Turns a slotted wheel by 45° for each turn of a motor and locks it in between. Datum: rear face of the wheel's slotted layer; distances rearward.

- Wheel: axis 32.5 mm below the motor's, radius 30.03, layer 4.5 thick (0 to -4.5). Eight slots 3.2 wide, with concave arcs of radius 8.06 between them, centred on the motor axis when locked.
- Drive pin: hardened dowel 3 x 8 mm on a 12.44 mm radius.
- Motor shaft: 5 mm with a flat 2 mm off its axis, end at 6.5, motor plate at 24.5.
- Stored tools swing past above: 16 mm from the motor axis behind the datum, 14.7 ahead of it.
- Torque 0.28 N m, both ways, half a turn a second.
- 10 a year, in a splashed laboratory head.

Passing tools leave a 16 mm radius behind the wheel, and the pin needs 13.94. A 30 mm disc fits between, 1 mm clear of the tools, with 1 mm of metal outside the pin.

I turn disc, hub and bore in one chucking from 303, then mill the locking crescent and the pin's hole. The crescent has a radius of 8 mm, 0.06 less than the wheel's arcs. It is cut away 0.4 mm beyond the wheel's radius, so that the wheel can turn while the pin drives it. It stands 5 mm high and overlaps the slotted layer by 3.5 mm.

The pin is pressed 3 mm deep, down to a step, so 5 mm stand out. At mid step 0.28 N m puts 0.28 / 0.01244 = 22.5 N on it.

The 9 mm deep bore bottoms on the shaft's end, which sets the axial position without a gauge. An M3 screw through the 12 mm hub bears on the flat.

CAD program (FreeCAD, mm):

```python
"""Geneva driver. Face of the disc at z = 0, the crescent in front of it, the pin's hole toward +y.

z = 0 lies 1.5 behind the brief's datum, and z points forward, against the brief's distances.
"""

import FreeCAD as App
import Part
from FreeCAD import Vector
from math import cos, radians, sin, sqrt

PRESS = 0.02  # the seat of a dowel is reamed this much under size
LEAD_IN = 0.3
DOWEL_D = 3
PAD_Y = 80
PLATE_T = 2
HUB_D = 12
FLANGE_L = 5
NECK_L = 10
STEPS = 8
CENTRES = 32.5
WHEEL_R, CRANK_R = CENTRES * cos(radians(180 / STEPS)), CENTRES * sin(radians(180 / STEPS))
CAROUSEL_Y = 41
LOCK_R = 8
RELIEF_PLAY = 0.4
DRIVER_D, DRIVER_T, DRIVER_HUB_L, CRESCENT_H = 30, 5, 9, 5
PIN_SEAT, PIN_PILOT = 3, 2.5  # the drive pin stops on the step between them
DRIVER_GAP = 1  # behind the flange of a stored tool that passes over the top
DRIVER_Y = CAROUSEL_Y + NECK_L + FLANGE_L + DRIVER_GAP

NEMA17_SHAFT = 20
MOTOR_SHAFT_D = 5
DRIVER_SHAFT_L = DRIVER_Y + DRIVER_T + DRIVER_HUB_L - (PAD_Y + PLATE_T - NEMA17_SHAFT)


def bored(d, depth):
    """A flat-bottomed seat down from z = 0, with its lead-in."""
    seat = Part.makeCylinder(d / 2, depth - LEAD_IN, Vector(0, 0, -depth))
    lead_in = Part.makeCone(d / 2, d / 2 + LEAD_IN, LEAD_IN, Vector(0, 0, -LEAD_IN))
    return seat.fuse(lead_in)


back = -DRIVER_T - DRIVER_HUB_L
driver = Part.makeCylinder(DRIVER_D / 2, DRIVER_T, Vector(0, 0, -DRIVER_T))
hub = Part.makeCylinder(HUB_D / 2, -back, Vector(0, 0, back))
hub = hub.makeChamfer(LEAD_IN, [min(hub.Edges, key=lambda e: e.CenterOfMass.z)])
driver = driver.fuse(hub).removeSplitter()

# crescent, between the locking circle and the relief for the wheel
relief_r = WHEEL_R + RELIEF_PLAY
tip_y = (CENTRES**2 + LOCK_R**2 - relief_r**2) / (2 * CENTRES)
tip_x = sqrt(LOCK_R**2 - tip_y**2)
left, right = Vector(-tip_x, tip_y, 0), Vector(tip_x, tip_y, 0)
lock = Part.Arc(left, Vector(0, -LOCK_R, 0), right).toShape()
relief = Part.Arc(right, Vector(0, CENTRES - relief_r, 0), left).toShape()
crescent = Part.Face(Part.Wire([lock, relief])).extrude(Vector(0, 0, CRESCENT_H))
crescent = crescent.makeChamfer(0.5, [e for e in crescent.Edges if e.CenterOfMass.z > CRESCENT_H - 0.01])
driver = driver.fuse(crescent).removeSplitter()

# drive pin
driver = driver.cut(Part.makeCylinder(PIN_PILOT / 2, DRIVER_T + 2, Vector(0, CRANK_R, -DRIVER_T - 1)))
driver = driver.cut(Part.makeCylinder((DOWEL_D - PRESS) / 2, PIN_SEAT + 1, Vector(0, CRANK_R, -PIN_SEAT)))

# motor shaft and its set screw
shaft = bored(MOTOR_SHAFT_D, DRIVER_SHAFT_L).rotated(Vector(0, 0, 0), Vector(1, 0, 0), 180)
driver = driver.cut(shaft.translated(Vector(0, 0, back)))
driver = driver.cut(Part.makeCylinder(3 / 2, HUB_D, Vector(0, 0, back + DRIVER_HUB_L / 2), Vector(-1, 0, 0)))

result = driver.removeSplitter()
Part.show(result)
```
